Two open mains power supplies stand over the earthed steel floor of a router, with only 5 mm between. A sheet on the floor must insulate them, even if a cut lead or a loose strand hangs down.

Datum: the midpoint between the supplies, in mm.

- Supplies: two boards 50.8 x 101.6, centred at x ±30.
- They stand on steel posts 5.4 in diameter, at x ±7.8 and ±52.2, y ±47.6. The posts are already in the floor when the sheet goes in.
- Free floor: 124 x 125.
- At least 0.4 of solid insulation, flame-retardant, in air up to 60 °C.
- It must lie flat and stay down for life.

20,000 a year.

Flame-retardant polycarbonate film of 0.5 mm passes the 0.4 mm limit, stands the heat and uses up only a tenth of the 5 mm gap. With an adhesive back it lies flat and needs no fixings near the mains.

The two boards together cover 110.8 x 101.6 mm. At 120 x 114 mm the film reaches 4.6 mm past them at the sides and 6.2 mm at the ends, and still fits the free floor with 2 mm to spare at each side for placing it by hand.

Eight holes of 6 mm drop over the posts with 0.3 mm all round. Corners have a 3 mm radius, so they are less likely to lift. It is a flat outline with round holes, so a steel-rule die cuts it in one stroke.

CAD program (CadQuery, mm):

```python
"""Insulating film. The midpoint between the supplies is at x = 379, y = 90 here; the floor is at z = 0."""

import cadquery as cq

SUPPLIES = (349, 409)
SUPPLY_Y = 90
SUPPLY_HOLES = (44.45, 95.25)
SUPPLY_POSTS = [(x + i * SUPPLY_HOLES[0] / 2, SUPPLY_Y + j * SUPPLY_HOLES[1] / 2) for x in SUPPLIES for i in (-1, 1) for j in (-1, 1)]
FILM, FILM_T = (120, 114), 0.5
CLINCH = 5.4

film = (
    cq.Workplane("XY")
    .center(sum(SUPPLIES) / 2, SUPPLY_Y)
    .rect(*FILM)
    .extrude(FILM_T)
    .edges("|Z")
    .fillet(3)
)
holes = (
    cq.Workplane("XY")
    .pushPoints(SUPPLY_POSTS)
    .circle(CLINCH / 2 + 0.3)
    .extrude(FILM_T)
)

result = film.cut(holes)
```
